Design the shaft of a 6,000 rpm servo motor, 1,500 a year. Datum: the mounting face on the axis, forward positive.

- Pulley: 9 mm k6 fit, 20 long, tip at +23. The belt pulls 225 N at +13; torque peaks at 1.6 N m, thrust at 43 N.
- Seal: 11 mm lip seal, +1 to −6, dust outside.
- Front bearing: 12 × 10, −7.5 to −17.5, fixed both ways, with a 12 × 1 circlip in front. It goes on over the pulley end.
- Rotor core: −29.5 to −69.5, bore 13.1 with a 2.9 mm key, its face 5.4 from the axis. A 4 mm ring of 13 mm bore is shrunk on at each end. All slide on from the rear.
- Rear bearing: 10 × 6, −77.5 to −83.5.
- Encoder: 1:10 taper, 6.5 at its large end, 6 long, enters from the rear at −86; an M3 screw draws it in and reaches 13.4 deep.

C45 is strong enough and can be hardened locally. The shaft is turned from both ends, the seal land is hardened against the lip and dust, and the fits are ground.

The highest bending stress lies in the grinding relief behind the pulley end, 8.6 mm across: 225 N × 10 mm over 62 mm³ gives 36 MPa.

Diameters rise from each end to a 16 mm collar, so everything slides on in order. The seal land is 11 mm, and the 12 mm bearing passes over it without scratching it. The seal follows over a tapered fitting sleeve, as its free lip can be smaller than the 10.4 mm edge where the land's ramp starts, and would catch there. The collar stops the front bearing on one side and the first ring on the other.

The core seat is 13.03 mm, tight for the rings and free for the sheets. Its keyway runs out at the rear, where the sheets enter. The tail holds the taper socket, 7 mm deep, with the M3 thread behind it. An M3 centre thread in the tip helps to draw pulleys on.

CAD program (CadQuery, mm):

```python
"""Shaft."""

import math
import cadquery as cq

LEAD_IN = 0.5
POINT_ANGLE = 140  # of the drills
RELIEF_W, RELIEF_DEEP = 1, 0.2  # at shoulders that a sharp or ground face runs into
PITCH = {2.5: 0.45, 3: 0.5, 4: 0.7}
DRILL_PAST = 2  # below a blind thread
FLANGE_T = 7
SPIGOT_L = 5
SEAL_FLOOR = 6
WEB_T = 1.5
JOURNAL_PRESS = 0.005  # k5 under the inner rings
FRONT_JOURNAL = 12
FRONT_W = 10
REAR_JOURNAL = 10
REAR_W = 6
SHAFT_CLIP_GROOVE = 11.5
SHAFT_CLIP_SLOT = 1.1
HOUSING_L = 75
STACK_FROM = 22.5
SHAFT_TIP, SHAFT_END_D, SHAFT_END_L = 23, 9, 20  # IEC 60072-1, 9 k6 x 20; its shoulder stands 2 before the seal and 0.5 before the motor's pilot, which ends at +2.5
SHAFT_END_OVER = 0.005  # the middle of k6
LAND_D, LAND_END = 11, -5  # the seal's track; the front bearing and its circlip pass clear over it
SEAL_RAMP = (0.3, 0.8)  # 20 deg lead-in for the seal's lip
CENTRE_D, CENTRE_TAP, CENTRE_SINK_D = 3, 9, 5  # DIN 332 centre thread
COLLAR_D = 16
SEAT_D = 13
RING_PRESS = 0.03
KEY_W = 3
KEY_DEEP = 1.2
RING_T = 4
RING_EDGE = 0.3
TAIL_OUT = 2.5
TAPER_D = 6.5
TAPER = 1 / 10
SOCKET_L, DRAW_TAP = 7, 15.5  # the taper's socket and its M3 thread, from the shaft's tail
X_HOUSING = -FLANGE_T
X_BLOCK = X_HOUSING - HOUSING_L
X_SHOULDER = SHAFT_TIP - SHAFT_END_L
X_FRONT = -SEAL_FLOOR - WEB_T  # the front bearing's front face
X_STACK = X_HOUSING - STACK_FROM
X_REAR = X_BLOCK + SPIGOT_L - LEAD_IN  # the rear bearing's front face
X_TAIL = X_REAR - REAR_W - TAIL_OUT


def point_of(d):
    """Length of a drill's point."""
    return d / 2 / math.tan(math.radians(POINT_ANGLE / 2))


def half_section(*corners):
    """Half the section of a round piece, from its corners (radius, z)."""
    return cq.Workplane("XZ").polyline(corners).close()


def tube(outside, bore, length):
    return cq.Workplane("XY").circle(outside / 2).circle(bore / 2).extrude(length)


def tapped_hole(d, tap):
    """A drilled and tapped hole from z = 0 downward."""
    drill_d, drill = d - PITCH[d], tap + DRILL_PAST
    return half_section((0, 0), (0, -drill - point_of(drill_d)), (drill_d / 2, -drill),
                        (drill_d / 2, -tap), (d / 2, -tap), (d / 2, 0)).revolve()


X_COLLAR_END = X_STACK + RING_T
SHAFT_RELIEFS = [(SHAFT_END_D, X_SHOULDER), (FRONT_JOURNAL, X_FRONT - FRONT_W), (SEAT_D, X_COLLAR_END - RELIEF_W), (REAR_JOURNAL, X_REAR - RELIEF_W)]  # the seat's diameter and the groove's rear side
X_KEY = X_STACK + KEY_W / 2  # centre of the keyway's round end

end, land, seat, c = (SHAFT_END_D + SHAFT_END_OVER) / 2, LAND_D / 2, (SEAT_D + RING_PRESS) / 2, LEAD_IN
front, rear = (FRONT_JOURNAL + JOURNAL_PRESS) / 2, (REAR_JOURNAL + JOURNAL_PRESS) / 2
groove, collar = X_FRONT + SHAFT_CLIP_SLOT, X_FRONT - FRONT_W

# the whole profile, from tip to tail
shaft = half_section(
    (0, SHAFT_TIP), (end - c, SHAFT_TIP), (end, SHAFT_TIP - c), (end, X_SHOULDER), (land - SEAL_RAMP[0], X_SHOULDER), (land, X_SHOULDER - SEAL_RAMP[1]),
    (land, LAND_END), (front, LAND_END - c), (front, groove), (SHAFT_CLIP_GROOVE / 2, groove), (SHAFT_CLIP_GROOVE / 2, X_FRONT), (front, X_FRONT), (front, collar),
    (COLLAR_D / 2 - RING_EDGE, collar), (COLLAR_D / 2, collar - RING_EDGE), (COLLAR_D / 2, X_COLLAR_END), (seat, X_COLLAR_END), (seat, X_REAR + c), (seat - c, X_REAR),
    (rear, X_REAR), (rear, X_TAIL + c), (rear - c, X_TAIL), (0, X_TAIL),
).revolve()

for d, z in SHAFT_RELIEFS:
    shaft = shaft.cut(tube(COLLAR_D + 1, d - 2 * RELIEF_DEEP, RELIEF_W).translate((0, 0, z)))

centre_sink = cq.Solid.makeCone(CENTRE_SINK_D / 2, 0, CENTRE_SINK_D / 2 / math.tan(math.radians(30)),
                                cq.Vector(0, 0, SHAFT_TIP), cq.Vector(0, 0, -1))
shaft = shaft.cut(tapped_hole(CENTRE_D, CENTRE_TAP).translate((0, 0, SHAFT_TIP))).cut(cq.Workplane(obj=centre_sink))

socket = cq.Solid.makeCone(TAPER_D / 2, (TAPER_D - TAPER * SOCKET_L) / 2, SOCKET_L,
                           cq.Vector(0, 0, X_TAIL), cq.Vector(0, 0, 1))
draw_thread = tapped_hole(3, DRAW_TAP).rotate((0, 0, 0), (1, 0, 0), 180).translate((0, 0, X_TAIL))
shaft = shaft.cut(cq.Workplane(obj=socket)).cut(draw_thread)

keyway = (
    cq.Workplane("YZ")
    .workplane(offset=SEAT_D / 2 - KEY_DEEP)
    .center(0, (X_KEY + X_REAR) / 2)
    .slot2D(X_KEY - X_REAR + KEY_W, KEY_W, 90)
    .extrude(2 * KEY_DEEP)
)
shaft = shaft.cut(keyway)

result = shaft
```
